- Houses a robot's battery and power board behind its pelvis, and takes the blow when all 4.5 kg fall backward.
- Datum: the back face of a metal post, on the centreline at hip height. The post is 16 wide, reaches from 20 below to 36 above, and may be tapped.
- Battery: 92 x 18 x 46, in 1.5 mm foam on three sides. It must slide out sideways by hand.
- Power board: 114 x 44, upright above the battery. Board and parts are 14.3 deep and need 4 mm behind. Seven plugs face forward along its upper half. Its four M3 holes lie 52 to each side and 17.5 above its middle, and 27 to the robot's right and 38 to its left, 17.5 below. Its converter sheds heat through a 3 mm pad.
- A 3 mm shelf lies between the two; a 2.5 mm plate closes one end.
- Moving hip parts come within 1.5 of the datum plane. The computer's holder begins 50 above.
- Five a year.

A piece of rectangular tube is already a closed box with two open ends, so I mill the case from 6061-T6 tube, 100 x 25 with 2 mm walls and 120 long.

The sizes add up from the contents. In depth, 18 of battery and two foams of 1.5 make 21 inside. In height, 1.5 foam, 46 battery, 3 shelf, 44 board and three gaps of 0.5 make 96. The top ends 48 above hip height, lower than the computer's holder. The board stands 4 mm off the back wall, which leaves 2.7 mm before the front wall for the converter's pad, slightly squeezed.

The back wall stays closed behind the battery, because that side hits the floor. The front is cut to a lattice there, with windows above for the plugs. At the open end both walls have a finger window and a strap slot, so the strap comes off without tools. But the finger windows end 6 mm short of the battery, so fingers touch its end and can't grip it, and its leads are not for pulling. So a polyester ribbon draws it out, 10 wide, 0.2 thick and 330 long: over the battery, down its far end and back beneath it, with 50 mm of both ends left to pull. Its two layers take 0.4 of the 0.5 gap above the battery. The strap holds both ends against the battery, clear of the hips; the upper one runs 38 mm down to reach it. Vents open the top, and four M3 screws hold the case to the post.

The model, in build123d:

```python
"""Battery case. A tube across the back: the pack lies below the shelf, the bus board stands above it.

x is the robot's left, y its back, and z counts up from hip height. The brief's datum, on the back face of the post, is the point (0, 79, 0).
"""

from build123d import *

WALL = 2
CLINCH_HOLE = 4.2
BAR, RAIL, WINDOW_R = 3, 2.5, 1.7       # lattice: width of a bar, edge to the middle of a rail, corner of a window
LAMINATE = 2.5
ROOM = 0.5                              # between the shelf and the board
CLEAR = {2: 2.2, 2.5: 2.7, 3: 3.2, 5: 5.3}


def pair(u, v):
    return [(-u, v), (u, v)]


SPINE_HALF = 8
CASE_Y, CASE_DEPTH, CASE_HALF, CASE_Z = 79, 25, 60, (-52, 48)
CASE_BACK = CASE_Y + CASE_DEPTH
CASE_SCREWS = pair(4, 4.5) + pair(4, 26)
BATTERY, BATTERY_PLAY, BATTERY_LINER = (92, 18, 46), 0.5, 1.5
BATTERY_AT = (CASE_HALF - LAMINATE - BATTERY[0] / 2, CASE_Y + CASE_DEPTH / 2, CASE_Z[0] + WALL + BATTERY_LINER + BATTERY[2] / 2)
BATTERY_END = BATTERY_AT[0] - BATTERY[0] / 2
PROP, PROP_Z = 3, BATTERY_AT[2] + BATTERY[2] / 2 + BATTERY_PLAY     # the shelf props the walls apart, so that a fall on the back passes the pack by
BATTERY_STRAP_Z = CASE_Z[0] + 7.5
BUS_Z = 23.5
BUS_HOLES = pair(52, 17.5) + [(-27, -17.5), (38, -17.5)]
BUS_SCREWS = [(u, BUS_Z + v) for u, v in BUS_HOLES]
PORT_V = 8.5


def facing(y):
    """The plane at y, seen as (x, z); it extrudes toward the front."""
    return Plane.XZ.offset(-y)


def level(z):
    return Plane.XY.offset(z)


def span(u0, u1, v0, v1, r=0):
    with BuildSketch() as shape:
        with Locations(((u0 + u1) / 2, (v0 + v1) / 2)):
            RectangleRounded(abs(u1 - u0), abs(v1 - v0), r) if r else Rectangle(abs(u1 - u0), abs(v1 - v0))
    return shape.sketch


def discs(centres, d):
    with BuildSketch() as shape:
        with Locations(*centres):
            Circle(d / 2)
    return shape.sketch


def lattice(cells, pads=(), pad_r=0):
    """One window for each triangle of bars; the pads round screws and bosses stay."""
    windows = []
    for cell in cells:
        a, b, c = (Vector(p) for p in cell)
        sides = [(b - c).length, (c - a).length, (a - b).length]
        middle = (a * sides[0] + b * sides[1] + c * sides[2]) / sum(sides)
        shrink = 1 - (BAR / 2 + WINDOW_R) * sum(sides) / (b - a).cross(c - a).length
        with BuildSketch() as core:
            Polygon(*[middle + (p - middle) * shrink for p in (a, b, c)], align=None)
            for pad in pads:
                with Locations(pad[:2]):
                    Circle((pad[2] if len(pad) > 2 else pad_r) + WINDOW_R, mode=Mode.SUBTRACT)
        windows += [Face(face.outer_wire().offset_2d(WINDOW_R)) for face in core.faces() if face.area > 2]
    return Sketch(windows)


def crossed(u0, u1, v0, v1):
    corners = [(u0, v0), (u1, v0), (u1, v1), (u0, v1)]
    return [(corners[k - 1], corners[k], ((u0 + u1) / 2, (v0 + v1) / 2)) for k in range(4)]


(z0, z1), strip, edge = CASE_Z, SPINE_HALF + 2, CASE_HALF - 4
deck, ports = PROP_Z + PROP + ROOM, BUS_Z + PORT_V - 6
slot = span(BATTERY_END - 2.8, BATTERY_END + 0.2, BATTERY_STRAP_Z - 5.5, BATTERY_STRAP_Z + 5.5, 1.4)
fingers = span(-CASE_HALF - 10, BATTERY_END - 6, z0 + 16, PROP_Z - 1, 5)     # to reach the battery's pull ribbon
with BuildPart() as case:
    with BuildSketch(Plane.YZ):
        add(span(CASE_Y, CASE_BACK, z0, z1))
        add(span(CASE_Y + WALL, CASE_BACK - WALL, z0 + WALL, z1 - WALL), mode=Mode.SUBTRACT)
    extrude(amount=CASE_HALF, both=True)
    with BuildSketch(facing(CASE_Y + WALL)):
        add([slot, fingers])
        for s in (-1, 1):
            add(span(s * strip, s * edge, ports, z1 - BAR, 3))
            add(span(s * (strip + 12), s * edge, deck, ports - 4, 3))
        add(lattice(crossed(strip, edge, z0 + RAIL + 1, PROP_Z - 1) + crossed(BATTERY_END + RAIL + 1, -strip, z0 + RAIL + 1, PROP_Z - 1)))
    extrude(amount=WALL, mode=Mode.SUBTRACT)
    with BuildSketch(facing(CASE_BACK)):         # closed behind the pack; the driver passes the middle window
        add([slot, fingers, span(-strip, strip, deck, ports + 5, 3)])
        for s in (-1, 1):
            add(span(s * (strip + 4), s * (edge - 10), deck + 12, z1 - 5, 3))
        add(discs(BUS_SCREWS, CLINCH_HOLE))
    extrude(amount=WALL, mode=Mode.SUBTRACT)
    with BuildSketch(facing(CASE_Y + WALL)):
        add(discs(CASE_SCREWS, CLEAR[3]))
    extrude(amount=WALL, mode=Mode.SUBTRACT)
    with BuildSketch(level(z1)):                 # vents
        for s in (-1, 1):
            add(span(s * strip, s * (edge - 4), CASE_Y + 6, CASE_BACK - 6, 3))
    extrude(amount=-WALL, mode=Mode.SUBTRACT)

result = case.part
```
